Close the outer side of a curved chute for M8 weld nuts. An operator has to see a jam through it and free it with a wire.

Positions are from the feed axis, on the chute's floor. The floor goes straight up for 13 mm, bends back at 83 mm radius through 52°, and runs on 23 mm to the mouth. Two rails, 8.5 mm high and 31 mm over their outsides, carry the cover.

Four M4 screws come up through the rails from the floor side, at 32° of the curve and 16 mm from the mouth, 11.5 mm either side of centre. They need something to hold in. Two more M4 screws go inward through everything at 5°, into the block behind.

A gate's top edge stands 7.2 mm above the axis and must pass under the cover. Slots at its screws let it be set 0.75 mm up or down. The nuts' projections face the cover and leave 6.4 mm free down the middle.

Four screws end in the cover, so it is 4 mm thick: an M4 thread then has one full diameter, and no loose nuts are needed. The two screws at 5° only pass through, in 4.5 mm holes.

It is a strip of S235, 31 mm wide to match the rails, laser-cut and rolled to 91.5 mm inside, which is the floor's 83 plus the rail's 8.5. Holes and threads are made in a jig after rolling, so they line up with the rails.

The lower end stops 7.5 mm above the feed axis, 0.3 mm over the gate. Play in the screw holes could use that up, so the gate is set to this gap on assembly. A slot 5 mm wide has its round ends centred at 1° and 24° of the curve. It shows the first three nuts above the pick-up and lets a wire reach them, and it is narrower than the gap between the projections, so they do not drop into it. The first sets its lower end: with a 14 mm nut on the feed axis, the next one stands 7 to 21 mm above the axis, and a slot from 6° would begin at 20 mm and miss it. From 1° the slot begins 12 mm above the axis, which shows 9 mm of that nut and lets a wire into its hole. The inner edge of the mouth is flared by 1.5 mm to take nuts from the hose. Black oxide protects it.

The part in CadQuery (millimetres):

```python
"""Chute cover. The origin is on the feed axis, on the chute's floor; y is up, x outward from the floor, z across."""

from math import cos, radians, sin, tan
import cadquery as cq

CLEARANCE = {3: 3.4, 4: 4.5, 5: 5.5, 6: 6.6, 8: 9, 12: 13}
SHEET = 2
HEAD_SCREW = 4
PASSAGE_W, PASSAGE_H = 15, 8.5
CHUTE_RAIL_T, CHUTE_COVER_T = 8, 4
CHUTE_R, CHUTE_ANGLE, CHUTE_ARC_FROM, CHUTE_STRAIGHT = 83, 52, 13, 23
CHUTE_COVER_FROM = 7.5
CHUTE_FIXING_ANGLE, CHUTE_SCREW_ANGLE, CHUTE_SCREW_BACK = 5, 32, 16
MOUTH_ANGLE = 30
COVER_FLARE = 1.5
SIGHT_SLOT_W, SIGHT_SLOT_ANGLES = 5, (1, 24)  # between the nuts' projections, to see a jam and free it, from the nut next to the pick-up on
CHUTE_W = PASSAGE_W + 2 * CHUTE_RAIL_T
CHUTE_SCREW_PITCH = PASSAGE_W + CHUTE_RAIL_T
CHUTE_SIDES = (-CHUTE_SCREW_PITCH / 2, CHUTE_SCREW_PITCH / 2)
CHUTE_DEPTH = SHEET + PASSAGE_H + CHUTE_COVER_T


def side_point(angle, height=0, beyond=0):
    """A point of the chute's side view."""
    c, s = cos(radians(angle)), sin(radians(angle))
    r = CHUTE_R + height
    return (-CHUTE_R + r * c - beyond * s, CHUTE_ARC_FROM + r * s + beyond * c)


def on_chute(angle, beyond=0):
    """A place on the chute: x along the passage toward the inlet, y across it, z outward from its floor."""
    c, s = cos(radians(angle)), sin(radians(angle))
    return cq.Plane(origin=(*side_point(angle, beyond=beyond), 0), xDir=(-s, c, 0), normal=(c, s, 0))


def chute_holes(place, diameter, sides=CHUTE_SIDES):
    points = [(0, across) for across in sides]
    return cq.Workplane(place).pushPoints(points).circle(diameter / 2).extrude(1.5 * CHUTE_DEPTH)


MOUTH_SLOPE = tan(radians(MOUTH_ANGLE))
LOW, HIGH = PASSAGE_H, PASSAGE_H + CHUTE_COVER_T

# the side view, with the flare at the mouth
cover = (
    cq.Workplane("XY")
    .moveTo(LOW, CHUTE_COVER_FROM)
    .lineTo(*side_point(0, LOW))
    .threePointArc(side_point(CHUTE_ANGLE / 2, LOW), side_point(CHUTE_ANGLE, LOW))
    .lineTo(*side_point(CHUTE_ANGLE, LOW, CHUTE_STRAIGHT - COVER_FLARE / MOUTH_SLOPE))
    .lineTo(*side_point(CHUTE_ANGLE, LOW + COVER_FLARE, CHUTE_STRAIGHT))
    .lineTo(*side_point(CHUTE_ANGLE, HIGH, CHUTE_STRAIGHT))
    .lineTo(*side_point(CHUTE_ANGLE, HIGH))
    .threePointArc(side_point(CHUTE_ANGLE / 2, HIGH), side_point(0, HIGH))
    .lineTo(HIGH, CHUTE_COVER_FROM)
    .close()
    .extrude(CHUTE_W / 2, both=True)
)

# the sight slot, with round ends
sight_slot = (
    cq.Workplane("XZ", origin=(-CHUTE_R, CHUTE_ARC_FROM, 0))
    .center(CHUTE_R, 0)
    .rect(3 * CHUTE_DEPTH, SIGHT_SLOT_W)
    .revolve(SIGHT_SLOT_ANGLES[1] - SIGHT_SLOT_ANGLES[0], (-CHUTE_R, 0, 0), (-CHUTE_R, 1, 0))
    .rotate((-CHUTE_R, CHUTE_ARC_FROM, 0), (-CHUTE_R, CHUTE_ARC_FROM, 1), SIGHT_SLOT_ANGLES[0])
)
cover = cover.cut(sight_slot)
for angle in SIGHT_SLOT_ANGLES:
    cover = cover.cut(chute_holes(on_chute(angle), SIGHT_SLOT_W, sides=(0,)))

# the screws and the fixings
for place in (on_chute(CHUTE_SCREW_ANGLE), on_chute(CHUTE_ANGLE, beyond=CHUTE_STRAIGHT - CHUTE_SCREW_BACK)):
    cover = cover.cut(chute_holes(place, HEAD_SCREW))
cover = cover.cut(chute_holes(on_chute(CHUTE_FIXING_ANGLE), CLEARANCE[HEAD_SCREW]))

result = cover
```
